180 of these sheets, bonded together, form the 90 mm core of a servo motor's rotor, which carries the magnets. Sizes are from the shaft axis.

- Shaft: seat 20.04 mm across, with a keyway 5 mm wide whose floor lies 8.6 mm from the axis. The core is pressed on hot and must stay tight.
- Magnets: six rows glued to the outside, each 54° wide and 38.45 mm across inside, 60° apart, one row centred on the keyway. They must be spaced without a jig.
- Each magnet row sends 0.73 T over 54° of a 46 mm circle.
- Peak torque 12 Nm; 3,000 rpm.
- 900,000 sheets a year.

A solid core would need its locating features milled. A stamped sheet gets them with its outline, so the core is built from 0.5 mm M400-50A with baking varnish. Bore and rim are cut in one die, which makes them run true.

The rim is 38.4 mm across and leaves a thin film for the glue. Six ridges, 1.6 mm wide and 1 mm high, stand in the 2 mm gaps between the magnet rows and space them.

The bore is 20 ±0.028 mm, so even the widest sheet grips the shaft. A tab 4.9 mm wide enters the keyway and sets the poles' angle. If the grip failed, it would carry 12 / 0.0094 = 1,280 N, only 7 N a sheet.

Between bore and rim there are 9.2 mm of steel. Half a pole's flux gives about 0.9 T there, well short of saturation.

The model, in FreeCAD:

```python
"""Rotor sheet."""

import FreeCAD as App
import Part
from FreeCAD import Vector

SHEET_T = 0.5
POLES = 6
CORE_SEAT_D = 20
CORE_D, RIDGE = 38.4, (1.6, 1)
CORE_KEYWAY_W, CORE_KEYWAY_R = 5, 8.6  # the shaft's keyway: width, and its floor from the axis; a magnet row is centred on it
TAB_PLAY, TAB_GAP = 0.1, 0.2  # beside and over a sheet's tab in its keyway


def rounded_plate(x, length, width, radius):
    """Plate from x along +x, centred on the x axis, with rounded corners."""
    plate = Part.makeBox(length, width, SHEET_T, Vector(x, -width / 2, 0))
    return plate.makeFillet(radius, [e for e in plate.Edges if e.BoundBox.ZLength > SHEET_T / 2])


sheet = Part.makeCylinder(CORE_D / 2, SHEET_T)

# ridges that space the magnets
ridge = rounded_plate(CORE_D / 2 - RIDGE[1], 2 * RIDGE[1], RIDGE[0], 0.3)
sheet = sheet.multiFuse([
    ridge.rotated(Vector(0, 0, 0), Vector(0, 0, 1), (i + 0.5) * 360 / POLES)
    for i in range(POLES)
])

sheet = sheet.cut(Part.makeCylinder(CORE_SEAT_D / 2, SHEET_T))

# tab that clocks the poles on the shaft
tab = rounded_plate(CORE_KEYWAY_R + TAB_GAP, 3, CORE_KEYWAY_W - TAB_PLAY, 0.3)
result = sheet.fuse(tab).removeSplitter()

Part.show(result)
```
